- Holds at least 10 litres of farm spray under a drone, and carries its batteries and pump.
- Datum: aircraft centre, y to the rear, z = 0 at the pump's mounting plane.
- Hung from two 14 mm tubes along y at x = ±145, undersides at z = 141, by M5 bolts at y = ±48, each in a steel spacer tube 8 mm across and 25 long.
- Battery tray on top: 164 wide, y = -146 to 118, at z = 134. Two 25 mm straps pass under it at x = ±44.
- Threaded plugs, 18 tapering to 16 over 14 deep: tray (0, -118), (0, -20), (±60, 106); pump (±50, -96), (0, -41).
- Filler spigot 64.8 mm at (0, 266) on top; outlet spigot 26.8 mm at (0, 35) below.
- The 16 mm legs stand at |x| = |y| = 145 down to z = 178, then splay to |x| = 258, |y| = 275 at z = -165. Keep |y| under 400; the ground is at z = -180.
- Load: 10 kg of liquid and 4.2 kg of batteries at 3 g.
- 300 a year.

A closed, chemical-proof vessel at 300 a year suits rotational moulding in HDPE, with a simple mould. That asks for an even wall, here 3 mm, and 6 mm radii on the main edges. The battery recess's walls are up to 30 mm high, and HDPE shrinks tight onto the mould there, so that upright walls would grip it. They therefore lean outward by 2°, which takes 1 mm off the width of each rail's top.

The body is 240 mm wide and about 500 mm long, tapered at the rear and sloped underneath. By estimate it encloses 10.8 litres. The rails rise above the filler hole and keep about 0.2 litres of air, so it takes about 10.6 litres up to that hole. Side ledges reach x = ±162 under the hanging tubes. At each bolt a 9 mm moulded sleeve joins the ledge's two skins, so the bolts stay outside the liquid.

A recess at z = 134 keeps the batteries low between raised side rails. Two channels, 38 mm wide and 4 mm deep, let the straps pass under the tray. The seven plugs fit blind pockets with the wall closed round them, so only the filler and outlet holes, 65 and 27 mm, open the tank. The front has a shallow sunk panel.

The part in build123d (millimetres):

```python
"""Tank."""

import functools
import math
from build123d import *

LEG_R = 205
LEG_XY = LEG_R * math.sqrt(0.5)
HANGER_SCREW_Y = 48
TANK_WALL = 3
TANK_EDGE = 6
TANK_X, TANK_FRONT, TANK_REAR, TANK_RIM, RAIL_TOP, RAIL_Y = 120, -185, 316, 148, 164, (-128, 168)
TANK_FACETS = [((84, TANK_FRONT, 0), (43, -36, 0)), ((TANK_X, 140, 0), (176, 78, 0)),  # a point and the outward direction of each slanted face
               ((66, 0, 0), (74, 0, -54)), ((0, -112, 0), (0, -73, -68)), ((0, 104, 0), (0, 116, -212))]
LEDGE_X, LEDGE_Y, LEDGE_Z = 162, 118, (116, 141)
BOLT_WAY_D = 9
RECESS_X, RECESS_Y, RECESS_Z, RECESS_DRAFT = 88, (-152, 125), 134, 2  # x and y at the recess's floor
DRAIN_X, FLANK = 30, 40  # half the width of the notch's floor; its flanks, and those of the step below, lean by this angle
PANEL, PANEL_DEPTH = ((58, 60), (78, 160)), 3  # the sunk panel in the front: x and z of two corners
CHANNEL_W, CHANNEL_Y, CHANNEL_DEPTH = 38, (-145.5, 88.5), 4  # for the battery straps
STEP_X, STEP_Y, STEP_Z = 23, -90, 14
FILLER_Y = 266
OUTLET_Y = 35
FILLER_BORE = 60
OUTLET_BORE = 22
NECK_SPIGOT = 5
BOSS_D, BOSS_TIP_D, BOSS_L, BOSS_EDGE = 18, 16, 14, 2
LEDGE_BOLTS = [(sx * LEG_XY, sy * HANGER_SCREW_Y) for sx in (1, -1) for sy in (1, -1)]
TRAY_INSERTS = [(0, -118), (0, -20), (60, 106), (-60, 106)]
PUMP_INSERTS = [(-50, -96), (50, -96), (0, -41)]
PACK_X = 44
DOWN = (Align.CENTER, Align.CENTER, Align.MAX)
SUBTRACT = Mode.SUBTRACT


def aim(point, direction):
    """The place at a point whose z points the given way."""
    return Plane(point, z_dir=direction).location


def span(xs, ys, zs):
    """A block between pairs of faces."""
    with BuildPart() as block:
        with Locations((sum(xs) / 2, sum(ys) / 2, sum(zs) / 2)):
            Box(*[b - a for a, b in (xs, ys, zs)])
    return block.part


TANK_INSERTS = [Pos(*p, RECESS_Z) for p in TRAY_INSERTS] + [aim((*p, 0), (0, 0, -1)) for p in PUMP_INSERTS]


def boss_taper(grow=0):
    """A boss, and the pocket that it is welded into; grow gives the skin over the pocket."""
    with BuildPart() as taper:
        Cone(BOSS_TIP_D / 2, BOSS_D / 2, BOSS_L, align=DOWN)
        fillet(taper.faces().sort_by(Axis.Z)[0].edges(), BOSS_EDGE)
        if grow:
            offset(amount=grow)
    return taper.part


def notch(half, floor, way, y):
    """A notch with leaning flanks that opens up (way 1) or down from its floor, and runs from y out of the tank's front."""
    rise = 2 * STEP_Z
    with BuildPart() as cutter:
        with BuildSketch(Plane.XZ.offset(-y)):
            Polygon(*[(s * (half + h * math.tan(math.radians(FLANK))), floor + way * h) for s, h in ((-1, 0), (1, 0), (1, rise), (-1, rise))[::way]], align=None)
        extrude(amount=y - TANK_FRONT + TANK_EDGE)
    return cutter.part


def front_panel(grow=0):
    with BuildPart() as panel:
        with BuildSketch(Plane.XZ.offset(-TANK_FRONT)):
            Polygon(*PANEL, *[(-x, z) for x, z in PANEL[::-1]], align=None)
        extrude(amount=-PANEL_DEPTH, taper=60)
        if grow:
            offset(amount=grow)
    return panel.part


def strap_channel(grow=0):
    """Its sloping ends turn the strap up into the tray's slots."""
    with BuildPart() as channel:
        with BuildSketch():
            with Locations((0, sum(CHANNEL_Y) / 2)):
                RectangleRounded(CHANNEL_W, CHANNEL_Y[1] - CHANNEL_Y[0], TANK_EDGE)
        extrude(amount=-CHANNEL_DEPTH, taper=45)
        if grow:
            offset(amount=grow)
    return channel.part


def battery_recess():
    """The room over the recess's floor and between the rails; its walls lean outward, so that the shrinking tank leaves the mould."""
    far, lean, (front, rear) = 400, math.tan(math.radians(RECESS_DRAFT)), RECESS_Y
    side, end = RECESS_X + far * lean, (TANK_RIM - RECESS_Z) * lean
    with BuildPart() as room:
        with BuildSketch(Plane.XZ.offset(-far)):
            Polygon((-RECESS_X, RECESS_Z), (RECESS_X, RECESS_Z), (side, RECESS_Z + far), (-side, RECESS_Z + far), align=None)
        extrude(amount=2 * far)
        with BuildSketch(Plane.YZ.offset(-far)):
            Polygon((front, RECESS_Z), (rear, RECESS_Z), (rear + end, TANK_RIM), (far, TANK_RIM), (far, far), (-far, far), (-far, TANK_RIM), (front - end, TANK_RIM), align=None)
        extrude(amount=2 * far, mode=Mode.INTERSECT)
    return room.part


@functools.cache
def tank_body(inset=0):
    """The solid inside the tank's outer face, or inside a face that lies inset under it."""
    far = 400
    with BuildPart() as body:
        add(span((-TANK_X, TANK_X), (TANK_FRONT, TANK_REAR), (0, RAIL_TOP)))
        for (x, y, z), (nx, ny, nz) in TANK_FACETS:
            for s in (1, -1) if nx else (1,):
                split(bisect_by=Plane((s * x, y, z), z_dir=(s * nx, ny, nz)), keep=Keep.BOTTOM)
        add(span((-LEDGE_X, LEDGE_X), (-LEDGE_Y, LEDGE_Y), LEDGE_Z))
        for room in (((-far, far), (-far, RAIL_Y[0]), (TANK_RIM, far)), ((-far, far), (RAIL_Y[1], far), (TANK_RIM, far))):
            add(span(*room), mode=SUBTRACT)
        add(battery_recess(), mode=SUBTRACT)
        add([notch(DRAIN_X, RECESS_Z, 1, 0), notch(STEP_X, STEP_Z, -1, STEP_Y)], mode=SUBTRACT)
        fillet(body.edges(), TANK_EDGE)
        if inset:
            offset(amount=-inset)
        add(front_panel(inset), mode=SUBTRACT)
        with Locations(*TANK_INSERTS):  # blind pockets: the wall closes round each boss, so that none reaches the liquid
            add(boss_taper(inset), mode=SUBTRACT)
        with Locations(*[(s * PACK_X, 0, RECESS_Z) for s in (1, -1)]):
            add(strap_channel(inset), mode=SUBTRACT)
        with Locations(*[(*p, sum(LEDGE_Z) / 2) for p in LEDGE_BOLTS]):  # a moulded sleeve joins both skins of the ledge round each bolt
            Cylinder(BOLT_WAY_D / 2 + inset, LEDGE_Z[1] - LEDGE_Z[0], mode=SUBTRACT)
    return body.part


with BuildPart() as tank:
    add(tank_body())
    add(tank_body(TANK_WALL), mode=SUBTRACT)
    with Locations((0, FILLER_Y, TANK_RIM)):
        Cylinder((FILLER_BORE + NECK_SPIGOT) / 2, 4 * TANK_WALL, mode=SUBTRACT)
    with Locations((0, OUTLET_Y, 0)):
        Cylinder((OUTLET_BORE + NECK_SPIGOT) / 2, 4 * TANK_WALL, mode=SUBTRACT)

result = tank.part
```
